A 0.23 kg battery is strapped to the top plate of a quadcopter. It must not slide, or chafe on screw heads. Design what goes between; 100 a year.

Datum: aircraft centre, nose at -y. The battery's centre is at y = 35. The plate is at least 16 mm wide each side from y = -5 to 65 and ends at y = 70 in the middle, 76 around the rear heads. Heads 6.7 mm across stand 0.5 mm proud at (±14.5, 26) and (±14.5, 72.5).

Openings in the plate, left half, mirrored on the right:
(3.3, -1) (9.5, 9) (9, 22) (3.3, 15);
(7, 28.5) (9.6, 28.5) (9.6, 46.5) (7, 46.5);
(9, 46.8) (3.4, 58) (3.4, 63.3) (9.2, 64.2).
One across the middle: (0, 20.5) (±3.2, 28) (±2.8, 48) (±3.8, 52.5).
Two more run forward from a line (±3.3, -10) to (±10.2, -6).

Full thrust presses the battery down with 17 N.

The pad needs friction and enough thickness to keep the battery off the screw heads. Self-adhesive foam rubber, 3 mm thick, gives both: it stands 2.5 mm above the heads before the strap squeezes it. It is laser-cut, which needs no die and handles the many small openings in one pass.

The pad runs from about y = -14 to 71 and stays just inside the plate's edge, so no lip hangs over to peel. Notches 7.4 mm wide clear the heads at y = 26. The rear corners are cut back to clear the pair at y = 72.5.

It repeats the plate's openings under the battery, because foam over a hole has nothing to stick to. At the front it tapers to a rounded point between the two forward openings and covers only a corner of each.

The part in build123d (millimetres):

```python
"""Battery pad."""

from build123d import *

PAD_T = 3
DECK_WINDOWS = [  # shared by the top plate and the pad
    [(3.3, -1, 1), (9.5, 9, 2), (9, 22, 1.5), (3.3, 15, 3)],
    [(7, 28.5, 1.2), (9.6, 28.5, 1.2), (9.6, 46.5, 1.2), (7, 46.5, 1.2)],
    [(9, 46.8, 0.9), (3.4, 58, 3), (3.4, 63.3, 1), (9.2, 64.2, 1)],
]
DECK_VENT = [(0, 20.5, 1), (3.2, 28, 2), (2.8, 48, 2), (3.8, 52.5, 0.9)]
PAD_EDGE = [(0, -16, 3), (12.5, 1.5, 10), (15.8, 7, 5), (16, 22.3, 0.6), (10.5, 22.3, 3.4), (10.5, 29.7, 3.4), (16.5, 29.7, 0.6), (15.3, 48, 100), (16.2, 66, 1), (12, 67, 3), (10, 71, 0.8), (0, 67.5, 20)]


def rounded(corners):
    """A sketch through (x, y, radius) corners."""
    points = [c[:2] for c in corners]
    if sum(a[0] * b[1] - b[0] * a[1] for a, b in zip(points, points[1:] + points[:1])) < 0:
        points.reverse()
    with BuildSketch() as sketch:
        Polygon(*points, align=None)
        for x, y, radius in corners:
            if radius:
                fillet(sketch.vertices().sort_by_distance((x, y, 0))[0], radius)
    return sketch.sketch


def mirrored(corners):
    return [(-x, y, r) for x, y, r in reversed(corners)]


def whole(half):
    """A left half and its mirror image, as one list of corners."""
    return half + mirrored([c for c in half if c[0]])


def paired(windows):
    return [side for window in windows for side in (window, mirrored(window))]


def pierced(edge, windows):
    """The sketch of a symmetric plate with its windows."""
    with BuildSketch() as sketch:
        add(rounded(whole(edge)))
        for window in windows:
            add(rounded(window), mode=Mode.SUBTRACT)
    return sketch.sketch


PAD_CUTS = paired(DECK_WINDOWS) + [whole(DECK_VENT)]

with BuildPart() as pad:
    extrude(pierced(PAD_EDGE, PAD_CUTS), amount=PAD_T)

result = pad.part
```
